A camshaft in a breaker's spring drive runs at its right end in a drawn cup needle bearing, 20 x 26 x 12 mm, and this part must hold that bearing in a side plate of 5 mm mild steel. Two closing springs, one outside each end bearing, pull the shaft sideways with 1,310 N each, so about 1.3 kN reaches this seat. Taking the plate's outer face as datum, a spring crank turns 0.5 mm outside it and a ratchet wheel ends 12.5 mm inside it; 600 are needed a year, for a closed box at -40 to +40 °C.

The plate alone would hold only 5 of the bearing's 12 mm. A drawn cup is thin and takes its roundness from its seat, so it needs support over its full length. A plain ring does this: 12 mm long, set flush with the plate's outer face, it projects 7 mm inwards and stays 0.5 mm clear of the ratchet wheel.

Its outside diameter is 34 mm, which leaves a wall of 4 mm round the bearing. The bore is a press fit for the 26 mm cup, which in steel calls for N6, 25.976 to 25.989 mm. The model has 25.982 mm, near the middle of these limits, to which the seat is bored; 25.97 mm would be 0.006 mm too tight.

The ring is turned from S235 bar, which welds readily to the plate. Welding pulls so thin a ring out of round, so it is first turned with a smaller pilot bore. The seat is bored to size once the ring is in its plate, and that also puts it in its true place. Both ends have 0.5 mm chamfers.

The model, in CadQuery:

```python
"""Cam boss. z = 0 is its inner end, towards the ratchet wheel; the plate's outer face is z = 12."""

import cadquery as cq

CAM_BEARING_D = 26
CAM_BEARING_L = 12
CAM_BOSS_D = 34
BEARING_FIT = 0.018

result = (
    cq.Workplane("XY")
    .circle(CAM_BOSS_D / 2)
    .extrude(CAM_BEARING_L)
    .faces("<Z or >Z")
    .edges()
    .chamfer(0.5)
    .faces(">Z")
    .workplane(origin=(0, 0, CAM_BEARING_L))
    .hole(CAM_BEARING_D - BEARING_FIT)  # 25.982; N6 for the HK2012, 25.976 to 25.989
)
```
